- Slides sideways on plastic pads and carries a forklift's fork frame; one rail runs at the top and one at the bottom.
- Datum: the middle of the fork frame, on the rear face of its 20 mm cross bar, to which the rail is fixed.
- Two pads, fixed to the carriage: each 150 long, 58.8 wide and 32 deep, centred 310 either side with the frame in mid-position, and 45 behind the datum face. The carriage's 40 mm bar sits in each pad and pushes on the 24 of its depth farthest from the web. The upper pads touch the web; the lower ones stand 2 clear of it.
- Travel: 100 each way.
- Each pad presses fore or aft with 25 kN, and with up to 33 kN at the end of travel. The upper pads also carry 25 kN downward between them.
- Pads need fresh grease from outside, with the frame centred.
- The load backrest starts 770 from the middle.
- The forks hang 780 out, so the frame needs stiffening well beyond the pads.
- 80 a year.

A channel holds a pad on three sides, so one section takes both the fore-and-aft and the downward load. It is 90 wide with 15 mm walls, which leaves a track of 60: 0.6 mm of play on each side of the pad. At 50 high the track is 35 deep and covers the pad's full 32.

The upper rail's web is the weak place, where it meets the flange on the bar. The load tips the frame forward, so the pad pushes the free flange aft and the web up, and both bend the web the same way. 33 kN acts about 20 mm from the web's face, or 27.5 mm from its middle: 910 N m. At the end of travel one pad also carries 410/620 of the 25 kN, or 16.5 kN, 30 mm out from that flange: 500 N m. If only the pad's 150 mm of rail takes it, 1,410 N m on 5,600 mm³ is 250 MPa, and the pull of 33 kN adds 15: 265 MPa, where S355 yields at 355. The free flange itself sees 660 N m at its root, or 118 MPa.

For the travel alone, about 970 mm would be long enough. I saw it to 1,520, so it stiffens the fork frame nearly out to the forks and stops 10 short of the backrest. Two M6 threads through the web, 310 from the middle, take grease nipples, which meet the pads when the frame is centred. It is welded to its bar. The track is masked when the frame is painted, since paint would wear off into the grease.

CAD program (CadQuery, mm):

```python
"""Shift rail, drawn as the lower one: x runs along it and the track faces up.

The origin is the middle of the web's outer face, 45 behind the datum face.
"""

import cadquery as cq

SHIFT_RAIL_HALF = 760
SHIFT_RAIL_W = 90
SHIFT_RAIL_H = 50
SHIFT_RAIL_WALL = 15
PAD_Y = 310
SIDES = (-1, 1)


def channel_section(width, height, wall):
    """Channel with its back on the x axis, open toward +y."""
    return (
        cq.Workplane("YZ")
        .moveTo(-width / 2, 0)
        .lineTo(width / 2, 0)
        .lineTo(width / 2, height)
        .lineTo(width / 2 - wall, height)
        .lineTo(width / 2 - wall, wall)
        .lineTo(wall - width / 2, wall)
        .lineTo(wall - width / 2, height)
        .lineTo(-width / 2, height)
        .close()
    )


rail = channel_section(SHIFT_RAIL_W, SHIFT_RAIL_H, SHIFT_RAIL_WALL).extrude(SHIFT_RAIL_HALF, both=True)

nipple_holes = (
    cq.Workplane("XY")
    .pushPoints([(s * PAD_Y, 0) for s in SIDES])
    .circle(6 / 2)
    .extrude(SHIFT_RAIL_WALL)
)
rail = rail.cut(nipple_holes)  # for the grease nipples

result = rail
```
